- Front panel of a bench cabinet. It closes one bay of the frame and frames two recesses, for air supply and mains switch.
- Bay: 880 mm wide between uprights, 523 mm high between rails. The face must lie behind the frame's front.
- Fixing points: M6 nuts in the uprights' inner slots, 15 mm behind the frame's front, 232 mm above and below the bay's centre.
- Steel recess boxes stand behind the panel, permanently joined to it. Their clear openings, from the bay's centre as seen from outside: 320 × 220 mm, centred 238 left and 96.5 up; 90 × 228 mm, centred 364 right and 92.5 up.
- Load: a hand turning the switch and pulling plugs. Indoor classroom.
- 60 a year.

A folded tray of 1.5 mm steel DC01 suits this bay: laser cutting makes the two windows without a tool, and the steel welds to the boxes before powder coating.

The fixing slots face sideways into the bay, so the panel needs edges that turn back. All four are folded 24 mm deep, which also stiffens the sheet around its large windows. Each side edge has two 6.6 mm holes, 13 mm behind the face. With the slots 15 mm back, the face lies 2 mm behind the frame's front.

The tray is 878 mm wide, which leaves 1 mm at each side for a shim, so the screws don't pull the edges outwards. At 520 mm high it has 1.5 mm free above and below.

The windows equal the boxes' clear openings, so no sheet edge stands in front of a recess. The outer one keeps 30 mm of sheet to the panel's side.

The model, in CadQuery:

```python
"""Service panel. The origin is the bay's centre, on the panel's outer face; seen from outside, x points left, y up and z into the cabinet."""

import math
import cadquery as cq

CLEAR = {3: 3.4, 4: 4.5, 5: 5.5, 6: 6.6, 8: 9}
TABLE_W = 1000
TABLE_T = 15
TABLE_Z = 800  # height above the floor
CELL = 30
CASTOR_H = 100
CASTOR_PLATE_T = 12
FRAME_Z0, FRAME_Z1 = CASTOR_H + CASTOR_PLATE_T, TABLE_Z - TABLE_T
RAIL_Z = (FRAME_Z0 + 2 * CELL, FRAME_Z1 - CELL)  # middles of the lower and upper rails
CROSS_RAIL_L = TABLE_W - 4 * CELL
SHEET_T, PANEL_H, PANEL_EDGE, PANEL_SET = 1.5, 520, 24, 2
PANEL_SHIM = 1  # play at each side of the front and rear panels, taken up by slotted shims
PANEL_W = CROSS_RAIL_L - 2 * PANEL_SHIM
PANEL_Z, PANEL_SCREW_V = sum(RAIL_Z) / 2, 232
AIR_BOX, AIR_BOX_AT = (320, 220, 100), (-238, 560)  # width, height, depth; centre's place to the right of the bay's centre, seen from outside, and its height above the floor
SWITCH_BOX, SWITCH_BOX_AT = (90, 228, 36), (364, 556)


def flange(x, y, turn, length, height, t):
    """A flange bent up from a sheet on z = 0, inside radius t. The bend starts at x, y and runs outward along turn; its tip is height above the sheet's underside."""
    c = math.sqrt(0.5)
    return (
        cq.Workplane("XZ")
        .moveTo(0, 0)
        .threePointArc((2 * t * c, 2 * t * (1 - c)), (2 * t, 2 * t))
        .lineTo(2 * t, height)
        .lineTo(t, height)
        .lineTo(t, 2 * t)
        .threePointArc((t * c, 2 * t - t * c), (0, t))
        .close()
        .extrude(length / 2, both=True)
        .rotate((0, 0, 0), (0, 0, 1), turn)
        .translate((x, y, 0))
    )


def tray(w, h, depth, t):
    body = cq.Workplane("XY").box(w - 4 * t, h - 4 * t, t, centered=(True, True, False))
    for turn, x, y, length in ((0, w / 2 - 2 * t, 0, h), (180, 2 * t - w / 2, 0, h), (90, 0, h / 2 - 2 * t, w), (-90, 0, 2 * t - h / 2, w)):
        body = body.union(flange(x, y, turn, length - 4 * t, depth, t))
    return body


def panel_tray():
    screw_holes = (
        cq.Workplane("YZ", origin=(0, 0, CELL / 2 - PANEL_SET))
        .pushPoints([(-PANEL_SCREW_V, 0), (PANEL_SCREW_V, 0)])
        .circle(CLEAR[6] / 2)
        .extrude(PANEL_W, both=True)
    )
    return tray(PANEL_W, PANEL_H, PANEL_EDGE, SHEET_T).cut(screw_holes)


panel = panel_tray()
for (w, h, _), (x, z) in ((AIR_BOX, AIR_BOX_AT), (SWITCH_BOX, SWITCH_BOX_AT)):
    window = (
        cq.Workplane("XY")
        .box(w, h, SHEET_T, centered=(True, True, False))
        .edges("|Z")
        .fillet(1)
        .translate((-x, z - PANEL_Z, 0))
    )
    panel = panel.cut(window)

result = panel
```
